Behind the coils of a servo motor's stator, the links between twelve coils have to be laid, joined and kept away from the metal around them. Heights are measured rearward from the ends of twelve support tabs, every 30 degrees, 4 wide and lying between radius 16.1 and 16.9. In line with each tab, two coil tails of 0.8 mm come up at radii 18.9 and 21.7. Two sensor leads of 0.9 rise side by side at radius 20, midway between two tabs. A potting mandrel of radius 15.5 passes through the middle, and a housing wall surrounds the space at radius 24.6; a bearing hub closes it at 6.6. The links are 0.8 thick and the phase leads 1.3. All is potted in epoxy and may reach 140 °C. 5,000 are used a year.

A trough does the job: its floor holds the wires off the coils, and its walls keep every joint off the housing. PPS-GF40 bears 140 °C, and the shape moulds in two halves that part under the floor, with 1 degree of draft on the walls inside the trough and 0.8 on their other faces.

The ring is 47.2 outside and 32.2 in the bore, so it clears the housing wall by 1 mm and the mandrel by 0.6. It is 4.6 high. Above the 1 mm floor, 3.6 of depth takes a layer of links with the phase leads over them.

Twenty-four holes of 1.1 pass the 0.8 tails. One hole of 2.2 takes both sensor leads, which together span 1.9.

Under the floor a skirt 1 high starts at radius 17.1. It drops just outside the twelve tabs, whose corners reach 17.0, and so centres the ring without a fixture.

The part in OpenSCAD (millimetres):

```openscad
// Connection ring.
// A trough on the rear tabs of the bobbins: the tails come up through its floor, and its walls keep links and joints from the housing.

$fn = 96;
eps = 0.01;

TEETH = 12;
TAIL_IN = 18.9;
TAIL_OUT = 21.7;
RING_D = 47.2;
RING_BORE = 32.2;
RING_WALL = 1;
RING_H = 4.6;
RING_SKIRT = 1;
TAIL_HOLE = 1.1;
SENSE_HOLE = 2.2;
SENSE_R = 20;
SENSE_ANGLE = 75;

inner = RING_BORE / 2;
outer = RING_D / 2;
draft = lean(RING_H - RING_WALL, 1);
corner = 0.3;

function lean(length, angle) = length * tan(angle);

// The outline of the ring with its skirt, before the trough is cut.
module body_section() {
    polygon([
        [inner, 0],
        [inner + RING_WALL, 0],
        [inner + RING_WALL + 0.1, -RING_SKIRT],
        [inner + 2 * RING_WALL - 0.1, -RING_SKIRT],
        [inner + 2 * RING_WALL, 0],
        [outer, 0],
        [outer - draft, RING_H],
        [inner + draft, RING_H]
    ]);
}

// The trough runs on above the rim, so that only its floor corners are rounded in the ring.
module trough_section() {
    above = 1;
    spread = lean(RING_H + above - RING_WALL, 1);
    offset(r = corner, $fn = 32) offset(delta = -corner)
        polygon([
            [inner + RING_WALL, RING_WALL],
            [outer - RING_WALL, RING_WALL],
            [outer - RING_WALL + spread, RING_H + above],
            [inner + RING_WALL - spread, RING_H + above]
        ]);
}

module floor_hole(d, r, angle) {
    rotate([0, 0, angle])
        translate([r, 0, -eps])
            cylinder(d = d, h = RING_WALL + 2 * eps, $fn = 48);
}

module connection_ring() {
    difference() {
        rotate_extrude($fn = 192)
            difference() {
                body_section();
                trough_section();
            }
        for (i = [0 : TEETH - 1], r = [TAIL_IN, TAIL_OUT])
            floor_hole(TAIL_HOLE, r, i * 360 / TEETH);
        floor_hole(SENSE_HOLE, SENSE_R, SENSE_ANGLE);
    }
}

connection_ring();
```
